- An unpowered ornament on the chest of a tin-can figure. It should read as a broken-off corner of a monitor's board, and it carries two real sockets.
- Datum: middle of the lower edge, u to the right, v up, in mm.
- Behind it: a round can, 73 diameter, 1.5 behind the board at u = 0. A packer glued to the board's back, u = −2 to 12 and v = 0 to 57.5, fills the gap under the screw and is open behind the solder joints.
- VGA socket, 30.8 long, centred on v = 43.5, flange at u = 13. Fifteen 0.45 pins, staggered at u = 10.1 and 11.7, every 1.1 along v. Earth prong 0.4 × 1.8 at (8.6, 60).
- HDMI socket: lower side at v = 7. Legs 0.5 thick at v = 7.25 and 21.75, 2 long at u = 5.2 and 1 long at u = 11.1.
- Fixing screw 3.5, head 7, at (7.7, 3).
- A 0.8 wire leaves the can at u = −3.2, v = 56, square to the can's wall, so that it passes the board at u = −3.3, and crosses to the VGA flange.
- The two sockets weigh about 6 g. Indoors. 50 a year.

The board is 1.6 mm FR4, etched, drilled and routed as an ordinary circuit board, because the sockets are made to be soldered into one. It measures 26 × 63 mm, so both sockets fit one above the other along the right edge.

The upper left is cut away to u = −2 above v = 55. That gives the broken outline, and it lets the wire come out of the can 0.9 mm beside the remaining tab and 0.6 mm above the step.

Pin holes are 0.7 mm for 0.45 mm pins. The HDMI legs get slots 0.9 mm wide and 0.7 mm longer than each leg. The earth prong's corners reach 1.1 mm from the centre of its 2.5 mm hole, so it drops in.

The screw hole is 3.8 mm. At v = 3 the screw's head stays 0.5 mm below the HDMI shell, but only 1.1 mm of board is left under the hole, so the screw is tightened gently. The remaining small holes are vias.

The model, in CadQuery:

```python
"""Chest board."""

import cadquery as cq

board_w = 26
board_h = 63
board_t = 1.6
board_step_u, board_step_v, board_shoulder_r, board_heel_r, board_corner_r = -2, 55, 5, 8, 1
board_screw_at = (7.7, 3)
board_hole_d = 3.8
board_eye_at, board_eye_d = (9, 60), 2.5
board_vias = [((4, 35.2 + 1.9 * k), 0.6) for k in range(8)] + [((2, v), 1) for v in (31.5, 41, 48, 58)] + [(at, 0.6) for at in ((4.8, 54), (3.4, 52.8), (4.8, 51.5))]
vga_v = 43.5
vga_depth = 4.2
vga_pin_hole_d = 0.7
vga_pin_pitch, vga_pin_rows = 2.2, 1.6
vga_pins = [(vga_pin_rows * (k % 2 - 0.5), vga_pin_pitch * (7 - k) / 2) for k in range(15)]
hdmi_v = 14.5
hdmi_w = 14
hdmi_t = 0.5
hdmi_pads_u, hdmi_slot_w, hdmi_slots = 7.7, 0.9, [(-2.5, 2.7), (3.4, 1.7)]  # for the legs of its shell

board_outline = [((-board_w / 2, 0), board_heel_r), ((board_w / 2, 0), 0.3), ((board_w / 2, board_h), board_corner_r),
                 ((board_step_u, board_h), board_corner_r), ((board_step_u, board_step_v), 0.5), ((-board_w / 2, board_step_v), board_shoulder_r)]
vga_pins_u = board_w / 2 - vga_depth / 2
board_holes = [(board_screw_at, board_hole_d), (board_eye_at, board_eye_d), *board_vias,
               *[((vga_pins_u + u, vga_v + v), vga_pin_hole_d) for u, v in vga_pins]]

board = cq.Workplane("XY").polyline([point for point, _ in board_outline]).close().extrude(board_t)
for (u, v), radius in board_outline:
    board = board.edges(cq.selectors.NearestToPointSelector((u, v, board_t / 2))).fillet(radius)

holes = cq.Workplane("XY")
for place, diameter in board_holes:
    holes = holes.moveTo(*place).circle(diameter / 2)
for u, length in hdmi_slots:
    holes = holes.pushPoints(
        [(hdmi_pads_u + u, hdmi_v + side * (hdmi_w + hdmi_t) / 2) for side in (-1, 1)]
    ).slot2D(length, hdmi_slot_w)

result = board.cut(holes.extrude(board_t))
```
